We need the right-hand side member of a laser engraver's frame. A gantry rolls along it and pulls itself along a toothed belt that lies in it.

Measure from the centre of the section. Wheels of 24 mm run above and below, with axles 20 mm from the centre. Their rims have a 5.3 mm flat and 45° flanks. The belt is 6 mm wide, lies with its back 8 mm above the centre, and rises out of the member to a pulley between the wheels. Frame parts fasten anywhere along the sides and underside by M5 nuts with a 5.8 mm neck, 9.8 mm wings and 5.4 mm depth below the face. Their wings bear 1.8 mm below the face.

The ends are flush with the frame's end faces, 600 mm apart. Each takes an M5 screw on the centre line that reaches 9 mm in and holds a belt pulling 26 N. The gantry puts up to 15 N at mid-length, between feet 544 mm apart. We make 5,000 a year.

Guide, belt channel and nut track all run the full length, so one extruded section does all three jobs. I use 6063-T6, sawn to 600 mm and black anodised.

The section is 20 x 20 mm with the same slot on all four sides. Each mouth is 9.2 mm wide at the face and narrows at 45° to 6.25 mm. The wheel flanks bear on these slopes, and the 6 mm belt still passes the throat. Behind lips 1.8 mm thick the slot widens to 11 mm for the nuts' wings, and its floor is 6.1 mm deep. The diagonal webs are as thick as the lips.

The 4.2 mm centre bore is the tapping size for M5, so the ends need no drilling, only a thread 13 mm deep.

The section's second moment is about 7,000 mm⁴. At mid-span, 15 N bends it by 15 x 544³ / (48 x 69,000 x 7,000) = 0.10 mm.

CAD program (CadQuery, mm):

```python
"""Right rail."""

import math
import cadquery as cq

RAIL, SLOT_MOUTH, SLOT_THROAT, SLOT_LIP, SLOT_WIDE, RAIL_CORE, RAIL_BORE = 20, 9.2, 6.25, 1.8, 11, 7.8, 4.2
SIDE_L = 600
END_TAP = 13  # M5 in the rail ends


def both_sides(half):
    return [*half, *[(-x, y) for x, y in reversed(half)]]


def rail_slot(length):
    half, mouth, throat, wide, core = RAIL / 2, SLOT_MOUTH / 2, SLOT_THROAT / 2, SLOT_WIDE / 2, RAIL_CORE / 2
    web = SLOT_LIP / math.sqrt(2)  # the diagonal webs are as thick as the lips; measured along a face
    slot = [(mouth, half), (throat, half - mouth + throat), (throat, half - SLOT_LIP), (wide, half - SLOT_LIP), (wide, wide + web), (core - web, core)]
    return cq.Workplane("XY").polyline(both_sides(slot)).close().extrude(length / 2, both=True)


length = SIDE_L

rail = cq.Workplane("XY").box(RAIL, RAIL, length).edges("|Z").fillet(1)
slot = rail_slot(length)
for k in range(4):
    rail = rail.cut(slot.rotate((0, 0, 0), (0, 0, 1), 90 * k))

rail = (
    rail.faces(">Z").workplane(origin=(0, 0, 0)).hole(RAIL_BORE)
    .faces(">Z").workplane(origin=(0, 0, 0)).hole(5, END_TAP)
    .faces("<Z").workplane(origin=(0, 0, 0)).hole(5, END_TAP)
)

result = rail
```
